This cover closes the front of a toy-sized robot's left upper arm. A rear cover closes the back.

Datum: shoulder axis and the arm's mid-plane; millimetres along the arm, outward, forward.
- The shoulder's own cap has a radius of 11.3 and a face 30 forward; keep flush with it.
- The shoulder drive reaches 30 along and 10 to each side.
- The arm's plate lies in front of it, 20.6 wide. Its face is 22 forward, and 24 forward round the elbow axis, which is 48 along. It has 2.2 holes at 39 along, 7 to each side.
- Screw heads 1.6 high stand on the plate round the elbow.
- The rear cover meets this one at the mid-plane, on the outward side only. One 2 mm screw comes from there, at 21.5 along, 14.8 outward.
- The forearm's shell turns round the elbow 13.5 from its axis. Folded outward, it comes within 31 of the shoulder axis.
- Load: a 10 N poke. Volume: 10,000 a year.

With one screw and two holes to hold it, the cover is a shallow lid with a single bridge to the rear cover. It is injection moulded in ABS with 1.6 mm walls, in a plain two-part mould.

The lid lies between 22.7 and 30 mm forward. Inside, 28.4 mm are free, which clears the screw heads at 25.6 mm. It runs from 12 mm along, just outside the shoulder's cap, to 60.5 mm, where its end curves round the elbow 12.5 mm from the axis and so stays 1 mm inside the forearm's shell.

The bridge goes down to the mid-plane on the outward side, beside the drive, from 11.6 mm outward. It stops at 29.5 mm along, because the folded forearm comes to 31 mm. Its boss has a 1.6 mm pilot, 5.2 mm deep, for the screw from behind.

Two 2.1 mm pegs on posts enter the plate's holes and keep the lid from turning about that screw.

The model, in build123d:

```python
"""Left upper arm front."""

from functools import cache
from math import radians, tan
from build123d import *

UPPER_ARM = 48
DISC_FACE = 22.5
SHEET = 1.5
YOKE_T = 2
YOKE_FACE = DISC_FACE + YOKE_T
CLEAR_M2 = 2.2
PILOT = 1.6
COVER_PEGS = [(-9, 7), (-9, -7)]
THIN_WALL = 1.6
DRAFT = 1
RIB_DRAFT = 0.6
BOSS_D, WELL_D, WELL_TUBE, WELL_FLOOR, PILOT_DEPTH = 4.2, 4.4, 7, 1.5, 5.2  # for 2 mm thread-forming screws
POST_D, PEG_L, PEG_SLIP = 3.4, 1.3, 2.1
LEAD_NOTCH = 5
SHUT_OFF = 3
CAP_H = 5.5
COVER_Z = YOKE_FACE + CAP_H  # outer face of the limb covers, from the limb's middle
UPPER_ARM_COVER = [(12, -6, 4), (23, -13.5, 8), (60.5, -12.5, 12), (60.5, 12.5, 12), (31, 15, 6), (21.5, 21, 4), (12, 13, 3.5)]
BRIDGE_Y, BRIDGE_END, BRIDGE_SCREW = 11.6, 29.5, (21.5, 14.8)
FRONT = Plane.XZ
TOP = Plane.XY
CUT = Mode.SUBTRACT


def moved(points, place):
    return [tuple((place * Pos(p[0], p[1])).position)[:2] + tuple(p[2:]) for p in points]


def corners(x, y, w, h, r=0):
    return [(x + i * w / 2, y + j * h / 2, r) for i, j in ((-1, -1), (1, -1), (1, 1), (-1, 1))]


def anticlockwise(points):
    area = sum(a[0] * b[1] - b[0] * a[1] for a, b in zip(points, points[1:] + points[:1]))
    return points if area > 0 else points[::-1]


def outline(points, inset=0):
    """A sketch through the corners (x, y, radius), set in by inset."""
    points, ends = anticlockwise(list(points)), []
    for before, p, after in zip(points[-1:] + points[:-1], points, points[1:] + points[:1]):
        u, v = (Vector(p[:2]) - Vector(before[:2])).normalized(), (Vector(after[:2]) - Vector(p[:2])).normalized()
        corner = Vector(p[:2]) + Vector(-u.Y - v.Y, u.X + v.X) * (inset / (1 + u.dot(v)))
        radius = max(p[2] - inset * (1 if u.cross(v).Z > 0 else -1), 0) if p[2:] and p[2] else 0
        run = radius * tan(radians(u.get_angle(v)) / 2)
        ends.append((corner - u * run, corner + v * run, u))
    with BuildSketch() as sketch:
        with BuildLine():
            for (a, b, u), (following, _, _) in zip(ends, ends[1:] + ends[:1]):
                if (b - a).length > 1e-6:
                    TangentArc(a, b, tangent=u)
                if (following - b).length > 1e-6:
                    Line(b, following)
        make_face()
    return sketch.sketch


def oblong(x, y, w, h, r=0, inset=0):
    return outline(corners(x, y, w, h, r), inset)


def span(x0, x1, y0, y1, r=0):
    return oblong((x0 + x1) / 2, (y0 + y1) / 2, x1 - x0, y1 - y0, r)


def circles(d, points=((0, 0),)):
    with BuildSketch() as sketch:
        with Locations(*points):
            Circle(d / 2)
    return sketch.sketch


def pad(sketch, start, end, draft=0, on=TOP, mode=Mode.ADD):
    """Extrudes a sketch from one level of a view to another; it narrows on the way by the draft."""
    solids = []
    for face in sketch.faces():
        face = face if face.normal_at().Z > 0 else -face
        solid = extrude(face, abs(end - start), taper=draft, mode=Mode.PRIVATE)
        solids.append(on.offset(start) * (solid if end > start else solid.mirror(TOP)))
    add(solids, mode=mode)


def turned(profile, at=(0, 0), mode=Mode.ADD):
    """Revolves a profile (radius, z) about an upright axis."""
    add(Pos(*at) * revolve(FRONT * outline(profile), Axis.Z, mode=Mode.PRIVATE), mode=mode)


def pegs(d, points, start, end):
    """Upright pegs with a lead-in."""
    shoulder = end - 0.3 * (1 if end > start else -1)
    for point in points:
        turned([(0, start), (d / 2, start), (d / 2, shoulder), (d / 2 - 0.3, end), (0, end)], point)


def wells(points, mouth, floor, on=TOP):
    """Sunk seats for screw heads."""
    pad(circles(WELL_D + 2 * abs(mouth - floor) * tan(radians(RIB_DRAFT)), points), mouth, floor, RIB_DRAFT, on, CUT)


def bosses(d, points, root, tip, on=TOP):
    """Leaves posts standing in a room, d across at their tips."""
    pad(circles(d + 2 * abs(root - tip) * tan(radians(RIB_DRAFT)), points), root, tip, RIB_DRAFT, on, CUT)


def cup_body(points, start, end, blend, inset=0):
    way = 1 if end > start else -1
    with BuildPart() as body:
        pad(outline(points, inset), start, end - way * inset, DRAFT)
        fillet(body.edges().group_by(Axis.Z)[-1 if way > 0 else 0], blend - inset)
    return body.part


def upper_arm_skin(rear):
    with BuildPart() as skin:
        add(cup_body(UPPER_ARM_COVER, 0, COVER_Z, 2.4))
        if rear:
            wells([BRIDGE_SCREW], COVER_Z, WELL_FLOOR)
    return skin.part


def upper_arm_openings(rear):
    """Room for the servo, which leaves only the bridge standing, and in the rear cover the ways for the lead."""
    roof = COVER_Z - THIN_WALL - 0.2
    with BuildPart() as openings:
        pad(outline([(0, -20), (70, -20), (70, 30), (BRIDGE_END, 30), (BRIDGE_END, BRIDGE_Y - 2), (17, BRIDGE_Y - 2), (17, BRIDGE_Y), (0, BRIDGE_Y)]), 0, DISC_FACE + 0.2, SHUT_OFF)
        if rear:
            pad(oblong(12, 0, 16, LEAD_NOTCH + 2), DISC_FACE, roof, SHUT_OFF)
            pad(span(UPPER_ARM - 3, 66, -16, 16), DISC_FACE, roof, SHUT_OFF)  # the lead swings with the elbow
    return openings.part


@cache
def upper_arm_cover(rear):
    plate, posts = DISC_FACE + SHEET, moved(COVER_PEGS, Pos(UPPER_ARM, 0))
    with BuildPart() as room:
        add(cup_body(UPPER_ARM_COVER, 0, COVER_Z, 2.4, THIN_WALL))
        bosses(WELL_TUBE if rear else BOSS_D, [BRIDGE_SCREW], COVER_Z, 0)
        pad(oblong(BRIDGE_SCREW[0], BRIDGE_SCREW[1] + 4, 5 if rear else 1.8, 5), COVER_Z, 0, RIB_DRAFT, mode=CUT)
        bosses(POST_D, posts, COVER_Z, plate)
    with BuildPart() as cover:
        add(upper_arm_skin(rear))
        add(room.part, mode=CUT)
        add(upper_arm_openings(rear), mode=CUT)
        pegs(PEG_SLIP, posts, plate, plate - PEG_L)
        pad(circles(CLEAR_M2 if rear else PILOT, [BRIDGE_SCREW]), 0, PILOT_DEPTH, mode=CUT)
    return cover.part


result = upper_arm_cover(False)
```
